- A robot's vertical shaft, Ø16, slides 163 mm between end stops. At each end this part cushions the blow.
- Behind it: a clamp collar, Ø32, fixed on the shaft. Datum is the collar's face.
- In front: the end of a steel nut, Ø31, which arrives square to the shaft.
- Moving mass 3.4 kg, at up to 1.1 m/s. The drive can then push with 400 N, and its spinning parts (screw nut, pulleys, motor rotor) carry about 6 J at that speed.
- It must stay against its collar unaided, either way up, and come off by hand.
- Length along the shaft: 12 mm at most. Nothing may stand out past the collar.
- Needed: 2,400 a year. Indoor air, traces of grease.

The sliding mass brings ½ × 3.4 × 1.1² = 2.1 J, and the drive's spinning parts about 6 J: 8 J in all, to which the motor's push adds more. I choose TPU, injection moulded, because it yields and returns.

A solid ring would be stiff and slow to cool. The ring is therefore hollow from the collar side: two walls and an end, all about 2.7 thick, 10 high in all. The walls stand on the collar with 400 mm² together, so 400 N presses them with 1 N/mm². The blow itself is harder: 8 J taken up over 4 mm, say, means 2,000 N on average, and with the motor's 400 N on top 2,400 N, or 6 N/mm². The closed end meets the nut over a full face.

The bore is 15.7 at the open end and 15.4 at the closed one. It grips the Ø16 shaft, so no fastener is needed. Outside it is Ø31.4, just inside the collar's edge. All walls lean 0.15 for release from the mould. How far it compresses in a full-speed hit is to be tested, with the drive spinning: 3.4 kg alone would bring only a quarter of the blow.

The part in CadQuery (millimetres):

```python
"""Buffer."""

import cadquery as cq

QUILL_D = 16
COLLAR_D = 32
BUFFER_H, BUFFER_WALL = 10, 2.7


def turned(*profile):
    """A solid of revolution from (radius, z) corners."""
    return cq.Workplane("XZ").polyline(profile).close().revolve(360, (0, 0, 0), (0, 1, 0))


def buffer_profile():
    outer, bore, lean, top = COLLAR_D / 2 - 0.3, QUILL_D / 2 - 0.15, 0.15, BUFFER_H - BUFFER_WALL  # the bore grips the quill
    hollow = [(bore + BUFFER_WALL, 0), (bore + BUFFER_WALL + lean, top), (outer - BUFFER_WALL - lean, top), (outer - BUFFER_WALL, 0)]
    return [(outer, 0), (outer - lean, BUFFER_H - 1), (outer - 1, BUFFER_H), (bore - lean, BUFFER_H), (bore, 0), *hollow]


result = turned(*buffer_profile())
```
